- Carries two weights on a small clockwork governor and lets them move out until they rub a fixed drum.
- Datum: the arbor's axis. The arbor is 2.05 mm in diameter with a 0.6 mm cross hole.
- Weights: brass, 1.7 g each, 6.5 mm in diameter, centred 5.25 mm from the axis on opposite sides. Each has a 0.5 mm hole in its side, 2.6 mm deep.
- Drum: 18 mm inside diameter, so each weight has 0.5 mm to travel.
- The weights should touch at about 1,180 rpm and part again below that.
- It runs for a minute or so per winding, for years, indoors. It must stay fast in all three holes.
- Yearly need: 1,000.

At touching, a weight pulls with m r ω² = 0.0017 x 0.00575 x 124² = 0.15 N. Over 0.5 mm of travel each arm must therefore give 0.3 N/mm.

A straight arm in this space would be far too stiff, so I bend one wire into an S: a straight middle through the arbor and a bow of 3.4 mm radius at each end, turning 205 degrees to its weight. With 0.4 mm phosphor bronze that gives the 0.3 N/mm. The bow reaches 8.1 mm from the axis and clears the drum by 0.9 mm.

The greatest lever is 7.5 mm, so the stress is 0.15 x 7.5/0.0063 = 180 MPa, easy for hard bronze wire, which also takes solder.

The S is bent first and threaded afterwards. Across the 2.05 mm arbor the bow rises 0.16 mm, so it needs 0.56 mm and passes the 0.6 mm hole.

The part in FreeCAD (millimetres):

```python
"""Governor spring. The origin is the wire's end inside one weight; the arbor's axis runs along Y through x = 5.25, z = -0.75."""

import FreeCAD as App
import Part
from FreeCAD import Vector
from math import cos, radians, sin

STOUT_TIN = 0.5
DRUM_D = 19
WEIGHT_D = 6.5
WEIGHT_GAP = 0.5
WEIGHT_GRIP = 2.5
ARM_D = 0.4
ARM_R = 3.4
ARM_BEND = 205


def polar(r, angle):
    return Vector(r * cos(radians(angle)), r * sin(radians(angle)), 0)


def wire_path(moves):
    """A wire's centre line; it starts along +Z and bends toward +X until it is turned."""
    at, heading, toward, edges = Vector(0, 0, 0), Vector(0, 0, 1), Vector(1, 0, 0), []
    for word, size, *radius in moves:
        if word == "FEED":
            end = at + heading * size
            edges.append(Part.LineSegment(at, end).toShape())
        elif word == "TURN":
            toward = App.Rotation(heading, size).multVec(toward)
            continue
        else:
            spindle, centre = heading.cross(toward), at + toward * radius[0]
            half, full = App.Rotation(spindle, size / 2), App.Rotation(spindle, size)
            middle, end = (centre + turn.multVec(at - centre) for turn in (half, full))
            edges.append(Part.Arc(at, middle, end).toShape())
            heading, toward = full.multVec(heading), full.multVec(toward)
        at = end
    return Part.Wire(edges)


def curl(angle, r):
    """A small loop is closed in two strokes."""
    return [("BEND", 180, r), ("BEND", angle - 180, r)]


WEIGHT_R = DRUM_D / 2 - STOUT_TIN - WEIGHT_GAP - WEIGHT_D / 2
ARM_WAY = ARM_BEND - 90  # from a weight's radius to the arbor's cross hole
ARM_RADIAL = (WEIGHT_R - ARM_R * (1 + sin(radians(ARM_WAY)))) / cos(radians(ARM_WAY))
ARM_BOW = polar(ARM_RADIAL, ARM_WAY) + polar(ARM_R, ARM_WAY - 90)
ARM_TIP = Vector(WEIGHT_R, WEIGHT_D / 2 - WEIGHT_GRIP, 0)
ARM_WIRE = [("FEED", ARM_BOW.y - ARM_TIP.y), *curl(ARM_BEND, ARM_R), ("FEED", 2 * ARM_RADIAL), ("TURN", 180), *curl(ARM_BEND, ARM_R), ("FEED", ARM_BOW.y - ARM_TIP.y)]
d = ARM_D
moves = ARM_WIRE

profile = Part.Wire([Part.makeCircle(d / 2)])
wire = wire_path(moves).makePipeShell([profile], True, False)

result = wire
Part.show(result)
```
